Where a humanoid's ankle and waist servos lie on their side, this mount fixes them to the foot or pelvis. A robot has three, so six are made a year.

Datum: the middle of the mounting surface, x parallel to the servo's axis.
- Servo: faces 40 mm apart in x, each with M2.5 threads at y = ±11, 9.2 mm above the surface. Its underside is 6.4 mm above the surface.
- Foot and pelvis: holes for M3 machine screws at x = ±11.5, y = ±10. The screws come from below; once the servo is in, no tool reaches their upper ends. They stand up to 4 mm above the surface.
- The foot's recess is 44.4 mm in x and 31.6 in y.
- Torque about the servo's axis: 10.4 N m at stall.
- Feet come off for service, so the threads must last.

Screws from below need a thread that cannot turn and that survives repeated use. Threads cut in thin sheet would have fewer than four turns, so the web has four 4.2 mm holes for pressed-in M3 clinch nuts. At stall, 10.4 N m over 20 mm puts 520 N on a pair, 260 N a screw.

The frame itself is a channel of 1.9 mm 5052-H32, laser-cut and bent. It is 43.9 mm wide and 31 long, which drops into the foot's recess with little play. The lugs stand 40.1 mm apart inside, 0.1 over the servo, and carry the M2.5 holes at 9.2 mm.

That leaves 4.5 mm between web and servo. The nuts take 1.5 of it, and the screw ends rise 2.1 mm above the web, so nothing touches the case. After bending the frame is anodised black, and the nuts go in last.

The part in CadQuery (millimetres):

```python
"""Side frame."""

import cadquery as cq

CLEAR = {2: 2.4, 2.2: 2.6, 2.5: 2.8, 2.9: 3.4, 3: 3.4}
CLINCH_HOLE = 4.2
SHEET, BEND_R = 1.9, 2
HALF = 20
END = 11
FRAME_SLIP = 0.05
STAND = 9.2  # web to the lug screws
LUG_EDGE = 4.5
LUG_ROUND = 2
NUT_HOLES = (11.5, 10)


def both(half):
    return -half, half


def corners(x, y):
    return [(i * x, j * y) for i in (-1, 1) for j in (-1, 1)]


def channel(inner, high, length, sheet=SHEET, bend=BEND_R):
    outer = inner + sheet
    hollow = (
        cq.Workplane("XY", origin=(0, 0, sheet))
        .box(2 * inner, length, high - sheet, centered=(True, True, False))
        .edges("|Y and <Z")
        .fillet(bend)
    )
    return (
        cq.Workplane("XY")
        .box(2 * outer, length, high, centered=(True, True, False))
        .edges("|Y and <Z")
        .fillet(bend + sheet)
        .cut(hollow)
    )


def lug_channel(half, end):
    inner = half + FRAME_SLIP
    screw_holes = (
        cq.Workplane("YZ", origin=(0, 0, STAND))
        .pushPoints([(y, 0) for y in both(end)])
        .circle(CLEAR[2.5] / 2)
        .extrude(inner + SHEET + 0.5, both=True)
    )
    return (
        channel(inner, STAND + LUG_EDGE, 2 * (end + LUG_EDGE))
        .edges("|X and >Z")
        .fillet(LUG_ROUND)
        .cut(screw_holes)
    )


nut_holes = (
    cq.Workplane("XY")
    .pushPoints(corners(*NUT_HOLES))
    .circle(CLINCH_HOLE / 2)
    .extrude(SHEET)
)

result = lug_channel(HALF, END).cut(nut_holes)
```
